The front skirt of an indoor truck has two openings at floor level, one before each caster. Their side edges are bare, so a shoelace or a strip of wrapping film can slip sideways behind the skirt. This part closes one such side; we need 4,000 a year.

Measure from the skirt's inner face, backward, and from the floor. The skirt's lower edge is at 22 mm and the deck above it at 80 mm. The skirt is painted mild steel. At the outer side of each opening it is curved, and its inner face runs about 25° off square to the part. The caster swivels beside the part, and its sweep stays at least 10 mm from the plane of the opening's edge. At the inner sides the drive unit turns behind the part too; its sweep has a radius of 107 mm, about an upright axis 131 mm behind the skirt's inner face and 72 mm to the side of the part's near face. There is no load beyond scuffs from shoes and debris, but it sits where floor dirt and wet mopping reach it, and it is in view.

A flat tab is enough, since nothing loads it. It fills the height between the skirt's lower edge and the deck, 58 mm, and reaches 43 mm back from the skirt, to which it is welded along its front edge. Its rear edge is then 88 mm forward of the drive unit's axis and 72 mm to the side, so 113.7 mm from it, which leaves just over 6 mm to the sweep. Where the skirt is curved, the square edge leaves a wedge of up to 1.4 mm on the opening's side; the weld goes on that side and fills it.

I use 3 mm stainless sheet, left bright. Scuffs and mop water would soon get through paint at this height, and behind the joint the tab has none to lose. The mild steel skirt would rust first beside the tab, wherever its paint is broken, so the weld is made with 309L filler, and the skirt's paint is carried over it and 10 mm onto the tab. The tab stands in line with the opening's edge, so it takes nothing from the caster's room.

The lower rear corner is the one that film or a lace could catch on, so it is rounded to R3. The blank is laser-cut and tumbled, with no bend and no hole. One shape serves both sides of both openings.

CAD program (build123d, mm):

```python
"""Wheel guard. x = 0 is the skirt's inner face, and the tab reaches toward -x; z = 0 is the skirt's lower edge, 22 above the floor."""

from math import radians, tan
from build123d import *

BRACKET_T = 3
GROUND = 22  # ground clearance
DECK_Z = 110
DECK_T = 30
LEG_TOP = DECK_Z - DECK_T
GUARD_L = 43


def path(points):
    """The edges along points."""
    spots, edges = [Vector(*p[:2]) for p in points], []
    last = spots[0]
    for point, before, at, after in zip(points[1:], spots, spots[1:], spots[2:]):
        a, b = (at - before).normalized(), (after - at).normalized()
        reach = point[2] * tan(radians(a.get_angle(b)) / 2) if len(point) > 2 else 0
        if (at - a * reach - last).length > 1e-6:
            edges.append(Edge.make_line(last, at - a * reach))
        if reach:
            edges.append(Edge.make_tangent_arc(at - a * reach, a, at + b * reach))
        last = at + b * reach
    return edges + [Edge.make_line(last, spots[-1])] * ((spots[-1] - last).length > 1e-6)


def outline(points):
    """The face inside points; the first is a sharp corner, or the outline starts between the last and the first."""
    start = [points[0] if len(points[0]) == 2 else tuple((a + b) / 2 for a, b in zip(points[0][:2], points[-1][:2]))]
    face = Face(Wire(path(start + list(points[len(points[0]) == 2:]) + start)))
    return face if face.normal_at().Z > 0 else -face


with BuildPart() as guard:
    extrude(Plane.XZ * outline([(0, 0), (0, LEG_TOP - GROUND), (-GUARD_L, LEG_TOP - GROUND), (-GUARD_L, 0, 3)]), BRACKET_T / 2, both=True)

result = guard.part
```
